A frame lies on top of an extractor's main filter and spreads the clamping force over its rim. When the clamps are released, springs raise it by 11 mm. They act through two hangers fixed to its sides.

From the middle of the filter's top, clamped: the filter is 592 × 490, with an air opening of 532 × 430. Four cams, 45 across and 8 thick, press down at 286 to the side and 231 ahead and behind, with 125 N each. Clamped, they overhang the filter's sides by 14; released, they swing inward. Their 12 mm shafts run front to rear at 286 to the side, axes 37 up, beyond both ends. Bearing plates hang round the shafts, with outer faces 241 from the middle. The hangers' inner faces are 297.5 to each side, with M5 screws 170 ahead and behind, 15 up. A shelf lies 61 above. The bearing plates hang from it by feet 3 thick, which point away from the middle and span 268 to 304 to each side. The air is dusty.

The force arrives at four corners but has to reach the whole rim, so the frame needs stiff sides. I take 3 mm galvanised DX51D, laser cut and folded. The zinc stands the rubbing of the cams better than paint.

It is 595 mm wide to meet the hangers and 490 mm long like the filter. Its window of 545 × 445 mm is larger than the filter's opening and costs no air.

The end folds are 36 mm high. They would strike the shafts, so they stop 0.5 mm short of them on each side, and they pass 1 mm outside the bearing plates. The side folds are 24 mm high and end 30 mm before the corners, which leaves room for the cams where they overhang. Four 5.5 mm holes in them take the hangers' screws. Raised by 11 mm, the frame still clears the shelf by 14 mm, and the bearing plates' feet, which lie over the tips of its end folds, by 10 mm.

The part in FreeCAD (millimetres):

```python
"""Lifting frame. Its underside, z = 0, presses on the filter's rim. The springs hold it up against the four cams, with its end folds between the shafts and outside the bearing plates."""

import FreeCAD as App
import Part
from FreeCAD import Vector

SHEET = 1.5
PLATE = 3
CLEAR = {4: 4.5, 5: 5.5, 6: 6.6, 8: 9, 10: 11}
FILTER_W = 592
FILTER_L = 490
WINDOW_R = 10
CLAMP_X = 286
CLAMP_SHAFT_D = 12
LIFT_W, LIFT_END, LIFT_SIDE, LIFT_WINDOW, LIFT_PLAY = FILTER_W + 2 * SHEET, 36, 24, (545, 445), 1
LUG_FOOT = 30
HANGER_SCREW = (170, 15)
X = Vector(1, 0, 0)
Z = Vector(0, 0, 1)


def flange(reach, height, width, angle, t):
    """A bend and its upright flat, with the outside at reach from the middle, turned about z by angle from +x."""
    root = reach - 2 * t
    c = 0.5 ** 0.5

    def at(x, z):
        return Vector(x, -width / 2, z)

    def bend(r):
        return Part.Arc(at(root, 2 * t - r), at(root + r * c, 2 * t - r * c), at(root + r, 2 * t)).toShape()

    wire = Part.Wire([
        bend(2 * t),
        Part.makeLine(at(reach, 2 * t), at(reach, height)),
        Part.makeLine(at(reach, height), at(reach - t, height)),
        Part.makeLine(at(reach - t, height), at(reach - t, 2 * t)),
        bend(t),
        Part.makeLine(at(root, t), at(root, 0)),
    ])
    return Part.Face(wire).extrude(Vector(0, width, 0)).rotated(Vector(0, 0, 0), Z, angle)


def drill(shape, points, way, d, depth=4):
    """Holes through the sheet at these points."""
    return shape.cut([Part.makeCylinder(d / 2, 2 * depth, p - way * depth, way) for p in points])


def window(shape, size, depth=4):
    """An opening with round corners through the middle of a level sheet."""
    punch = Part.makeBox(*size, 2 * depth, Vector(-size[0] / 2, -size[1] / 2, -depth))
    upright = [e for e in punch.Edges if e.BoundBox.ZLength > depth]
    return shape.cut(punch.makeFillet(WINDOW_R, upright))


HANGER_SCREWS = [(y, HANGER_SCREW[1]) for y in (-HANGER_SCREW[0], HANGER_SCREW[0])]

side_width = FILTER_L - 2 * LUG_FOOT
end_width = LIFT_W - 2 * ((LIFT_W + CLAMP_SHAFT_D + LIFT_PLAY) / 2 - CLAMP_X)

web_w, web_l = LIFT_W - 4 * PLATE, FILTER_L - 4 * PLATE
web = Part.makeBox(web_w, web_l, PLATE, Vector(-web_w / 2, -web_l / 2, 0))
sides = [flange(LIFT_W / 2, LIFT_SIDE, side_width, angle, PLATE) for angle in (0, 180)]
ends = [flange(FILTER_L / 2, LIFT_END, end_width, angle, PLATE) for angle in (90, 270)]

part = web.multiFuse(sides + ends).removeSplitter()
part = window(part, LIFT_WINDOW)
part = drill(part, [Vector(x, *p) for x in (-LIFT_W / 2, LIFT_W / 2) for p in HANGER_SCREWS], X, CLEAR[5])

result = part
Part.show(result)
```
